Paint in the cup of a gravity-feed spray gun has to be covered while air still replaces what is sprayed, with the cup leaning 30° and moved about by hand. The cup is thin drawn aluminium with a 54.3 mm bore and a rolled rim, 61.1 mm across outside, whose inner edge flares over the top 1.7 mm; the cover must push on and lift off with a gloved thumb, without tools, many times a day. It should go no deeper than 8 mm below the rim's top, so as not to take up paint volume, and must keep its hold from 5 to 40 °C in contact with solvent and waterborne paints and thinners; 30,000 are needed a year.

Grip has to survive both temperature and the cup's tolerance, so the lid bears on one small bead instead of a full-length fit. The bead stands 0.55 mm proud near the end of a 6.5 mm skirt and measures 54.8 mm, 0.5 mm over the cup's bore. The skirt above it is only 0.9 to 1 mm thick, so it flexes inward. It also stands clear of the cup: it measures 53.7 mm just above the bead and 53.76 mm where the cup's flare begins, 0.54 mm under the bore. At 40 °C it grows about 0.14 mm more than the cup, and moulding may leave it 0.15 mm over size, so 0.25 mm remains for the cup's own tolerance. A skirt as wide as the bore would bear there too, and the lid would go on and come off harder.

HDPE stands wetting by the thinners (left to soak in xylene or toluene, it swells), is soft enough for the bead, 2% wider than the skirt, to strip from the mould, and is cheap to injection mould at this volume.

The flat rim rests on the cup's rolled edge and is 63.5 mm across, so it overhangs by 1.2 mm for the thumb. A shallow crown, 1.4 mm thick and rising 6.8 mm, stiffens the top. A 1.5 mm vent in the middle lets air in, and will also let paint out if the gun is tipped far over.

The push fit is the point to test, at both ends of the tolerances and temperatures, and after a soak in thinner.

CAD program (CadQuery, mm):

```python
"""Lid."""

import cadquery as cq

CUP_D = 55.5
RIM_R = 1.7
CROWN_R, CROWN_L, LID_OVERHANG = 26.8, 5.8, 1.2
CUP_WALL, LID_WALL, SKIRT_WALL, SKIRT_L, LID_GRIP, VENT_D = 0.6, 1.4, 0.8, 6.5, 0.25, 1.5
SKIRT_GAP = 0.3  # from skirt to cup all round, so that only the bead bears


def outline(corners):
    """A sketch through corners (x, y, radius)."""
    points = [c[:2] for c in corners]
    sketch = cq.Sketch().polygon(points + points[:1])
    for x, y, radius in corners:
        if radius:
            corner = cq.selectors.NearestToPointSelector((x, y, 0))
            sketch = sketch.vertices(corner).fillet(radius).reset()
    return sketch


r, rim = CUP_D / 2 - CUP_WALL, CUP_D / 2 + 2 * RIM_R - CUP_WALL + LID_OVERHANG
bead, skirt = r + LID_GRIP, r - SKIRT_GAP
profile = outline([
    (0, CROWN_L + 1, 0), (CROWN_R - 0.5, CROWN_L, 1.8), (CROWN_R, LID_WALL, 0.6), (rim - 0.05, LID_WALL, 0.6), (rim, 0, 0), (skirt + 0.05, 0, 0.4),
    (skirt, 2.5 - SKIRT_L, 0), (bead, 1.7 - SKIRT_L, 0), (bead, 1.3 - SKIRT_L, 0), (r - 0.3, -SKIRT_L, 0), (skirt - SKIRT_WALL, -SKIRT_L, 0), (skirt - SKIRT_WALL - 0.15, 0, 0),
    (CROWN_R - 0.5 - LID_WALL, CROWN_L - LID_WALL, 0.6), (0, CROWN_L + 1 - LID_WALL, 0)])

vent = cq.Workplane("XY").circle(VENT_D / 2).extrude(CROWN_L + 2)
lid = (
    cq.Workplane("XZ")
    .placeSketch(profile)
    .revolve(360, (0, 0, 0), (0, 1, 0))
    .cut(vent)
)

result = lid
```
